Inside a 16 A double socket, this block holds the live contacts apart and in line with the plug pins; z runs from the wall, x and y from the middle. Each of two rails has jaws of 5.2 x 9.1 in plan, from z = 8 to 24, at (0, -37) and (0, 18), a 0.7 bar at x = 6 from z = 11.8 to 19.2, and an 8 x 8 terminal pad at (14, -14), z = 22, over an M3 square nut (5.5 x 1.8); the second rail is turned by half a turn, and poles stay 3 mm apart. A cap lies on top at z = 26 with 3 mm rivets at (0, ±27.5) whose tails roll at z = 21, posts at z = 10 carry the block at (0, ±47.5) by 2.9 screws and two more bear it under the terminals, at (14, -14) and (-14, 14), the M3 screw of the earth terminal comes down through the cap at (0, 0) to z = 23.4, conductors must cross beneath its middle, and a plug can pull 43 N on one screw; 200,000 a year.

A worn contact can run hot, so the block must not melt. Melamine, pressed in a heated mould, stays hard and needs no grinding afterwards. It asks for thick walls and one direction of pull, so every pocket opens straight up or down.

The jaw pockets are 9.8 x 9.6, which leaves the jaws room to spread on a pin. A wall of 1.8 to 2.1 stands between each rail's inner pocket and the other pole's rail slot. Under the jaws the floor is 2 thick.

Two towers beside the block carry the terminal pads. A square pocket under each pad keeps its nut from turning, with a hole below for the screw's tip.

The rivets clamp 5 of solid material, and their tails sit in pockets open from below. The underside lies at z = 6 along both jaw sections but at z = 10 in the middle, so conductors pass there. The ears for the screws are 6 thick.

The model, in FreeCAD:

```python
"""Insert body."""

from math import radians, tan
import FreeCAD as App
import Part
from FreeCAD import Vector

FINE = 0.6
PITCH = 55
SOCKETS = (-PITCH / 2, PITCH / 2)
CLEAR = 3.2
PLAY = 0.2
PIN_Y = 9.5
FOOT_Z, CONTACT_Z, POST_Z, PAD_Z, BODY_Z, CAP_Z = 6, 8, 10, 22, 26, 28.5
BODY_X = 9
BODY_Y = 43.8
BODY_R = 1.5
WAIST = 11.2
BODY_STEP = (5, 25)
EAR_Y, EAR_D, EAR_T = 47.5, 7, 6
JAW_ROOM, JAW_ROOM_X, RAIL_ROOM = (9.8, 9.6), 2, 2
RIVET_HOLE = 3.1
RIVET_ROOM = 6.2
RIVET_GRIP = 8.2
TERMINAL_X = 14
TERMINAL_Y = -14
PAD = 8
CHANNEL, TOWER, SCREW_ROOM, SCREW_ROOM_Z = PAD + 0.4, (11, 12.4), 4, 15
NUT, NUT_T = 5.5, 1.8  # DIN 562 M3
CONTACT_T = 0.7
TAIL_R = 2.1
RISER_X = 6
BAR = (3.8, 11.2)
JAWS = tuple(y - PIN_Y for y in SOCKETS)
BOW_T = CONTACT_T
RIVET_Z = CAP_Z + BOW_T - RIVET_GRIP


def lean(height, angle):
    return height * tan(radians(angle))


def outline(width, length, radius, z, at):
    """A rectangular wire at the level z, with rounded corners if it has a radius."""
    x, y = width / 2 - radius, length / 2 - radius
    corners = [Vector(at[0] + i * x, at[1] + j * y, z) for i, j in ((1, 1), (-1, 1), (-1, -1), (1, -1))]
    if not radius:
        return Part.makePolygon(corners + corners[:1])
    arcs = [
        Part.makeCircle(radius, corner, Vector(0, 0, 1), 90 * i, 90 * (i + 1))
        for i, corner in enumerate(corners)
    ]
    edges = []
    for arc, following in zip(arcs, arcs[1:] + arcs[:1]):
        start = arc.valueAt(arc.LastParameter)
        end = following.valueAt(following.FirstParameter)
        edges += [arc, Part.makeLine(start, end)]
    return Part.Wire(edges)


def prism(width, length, radius, z0, z1, draft, at=(0, 0)):
    """A block with rounded corners that has its sizes at z0 and narrows toward z1; a negative draft widens it."""
    inset = lean(abs(z1 - z0), draft)
    start = outline(width, length, radius, z0, at)
    end = outline(width - 2 * inset, length - 2 * inset, radius and radius - inset, z1, at)
    return Part.makeLoft([start, end], True, True)


def peg(d, z0, z1, draft, at=(0, 0)):
    """A round boss or hole that has the diameter d at z0 and narrows toward z1."""
    high = abs(z1 - z0)
    return Part.makeCone(d / 2, d / 2 - lean(high, draft), high, Vector(*at, z0), Vector(0, 0, z1 - z0))


def nut_pocket(top, at):
    """Room for a nut under a pad at the level top, and for the screw's tip below it."""
    return prism(NUT + PLAY, NUT + PLAY, 0, top - NUT_T, top, -FINE, at).fuse(
        peg(SCREW_ROOM, top, SCREW_ROOM_Z, FINE, at)
    )


def pair(shape):
    """The shape and its copy half a turn about the Z axis."""
    return shape.fuse(shape.rotated(Vector(0, 0, 0), Vector(0, 0, 1), 180))


body = (
    prism(2 * BODY_X, 2 * BODY_Y, BODY_R, POST_Z, BODY_Z, FINE)
    .fuse(prism(EAR_D, 2 * EAR_Y + EAR_D, 3, POST_Z, POST_Z + EAR_T, FINE))
    .fuse(pair(prism(2 * BODY_X, BODY_Y - WAIST, BODY_R, POST_Z, FOOT_Z, FINE, (0, (BODY_Y + WAIST) / 2))))
)
for end in (FOOT_Z, BODY_Z):  # narrower beyond the end of a rail
    body = body.cut(pair(prism(PITCH, PITCH, BODY_R, POST_Z, end, -FINE, [at + PITCH / 2 for at in BODY_STEP])))
body = (
    body.cut(pair(peg(CLEAR, POST_Z, POST_Z + EAR_T, -FINE, (0, EAR_Y))))
    .fuse(pair(prism(TOWER[0] + 2 * BODY_R, TOWER[1], BODY_R, POST_Z, BODY_Z, FINE, (TERMINAL_X - BODY_R, TERMINAL_Y))))  # terminal tower
    .cut(pair(prism(2 * (TERMINAL_X - RISER_X), CHANNEL, 0, PAD_Z, BODY_Z, -FINE, (TERMINAL_X, TERMINAL_Y))))
    .cut(pair(prism(TAIL_R + CONTACT_T, CHANNEL, 0, PAD_Z - TAIL_R, PAD_Z, -FINE, (RISER_X + TAIL_R / 2, TERMINAL_Y))))
    .cut(pair(nut_pocket(PAD_Z, (TERMINAL_X, TERMINAL_Y))))
    .cut(pair(prism(RAIL_ROOM, PITCH, 0, CONTACT_Z + BAR[0] - PLAY, BODY_Z, -FINE, (RISER_X, -PIN_Y))))  # slot for a rail
)
for y in JAWS:
    body = body.cut(pair(prism(*JAW_ROOM, 0.5, CONTACT_Z, BODY_Z, -FINE, (JAW_ROOM_X, y))))
body = (
    body.cut(pair(prism(RIVET_ROOM, RIVET_ROOM, 0.5, FOOT_Z, RIVET_Z, FINE, (0, PITCH / 2))))
    .cut(pair(peg(RIVET_HOLE, RIVET_Z, BODY_Z, -FINE, (0, PITCH / 2))))
    .cut(prism(RIVET_ROOM, 2 * WAIST - 1, 0.5, POST_Z, RIVET_Z, FINE))
    .cut(peg(SCREW_ROOM, RIVET_Z, BODY_Z, -FINE))
)

result = body.removeSplitter()
Part.show(result)
```
